To lock a folding drone arm, a vertical pin crosses it and seats in notches in the plates above and below. Heights are from the arm's axis.

- Plates: 2 mm thick, inner faces at ±12.5 mm. Their notches seat a 3.9 mm pin.
- The arm's block guides the pin up to ±11.65 mm.
- A spring-loaded slider on the axis holds it in a 3.92 mm cross hole, which the pin must enter from above.
- A knob, 12.5 mm long with an M3 thread 7.5 mm deep, goes on each end. The knobs must seat firmly but never pinch the plates.
- Side load 169 N, shared by the plates. A user may pull one knob's tip with 20 N.
- Needed: 1,000 a year.

Each plate pushes the pin with 85 N, 1.85 mm from the block: 157 N mm, or 27 MPa in a 3.9 mm section. Hardened and tempered 42CrMo4 is chosen for the notch contact and the thin thread necks rather than for this bending.

The body is drawn bar at its finished diameter, so one plain cylinder passes through the slider. Between shoulders it measures 29.4 mm, against 29 mm over the plates, so each knob seats on steel and stands 0.2 mm clear of the laminate.

Each end has an M3 thread reaching 6 mm from the shoulder. A 2.3 mm relief, 1.2 mm long, lets the knob screw right down. That neck is the weakest place: 20 N × 12.5 mm gives 209 MPa. The post is turned, threaded close to the collet and blackened.

CAD program (CadQuery, mm):

```python
"""Lock post."""

import cadquery as cq

SHEET, GAP = 2, 25
BUSH_EDGE = 0.2
THREAD_LEAD = 0.3
POST_D = 3.9
POST_L = GAP + 2 * SHEET + 0.4
POST_THREAD, POST_THREAD_L, RELIEF = 3, 6, (2.3, 1.2)


def turned(*profile):
    """A solid of revolution from (radius, z) corners."""
    return cq.Workplane("XZ").polyline(profile).close().revolve(360, (0, 0, 0), (0, 1, 0))


shoulder, r, neck = POST_L / 2, POST_THREAD / 2, RELIEF[0] / 2
tip = shoulder + POST_THREAD_L
half = [
    (POST_D / 2, shoulder - BUSH_EDGE),
    (POST_D / 2 - BUSH_EDGE, shoulder),
    (neck, shoulder),
    (neck, shoulder + RELIEF[1]),
    (r, shoulder + RELIEF[1]),
    (r, tip - THREAD_LEAD),
    (r - THREAD_LEAD, tip),
    (0, tip),
]

result = turned(*[(x, -z) for x, z in half[::-1]], *half)
```
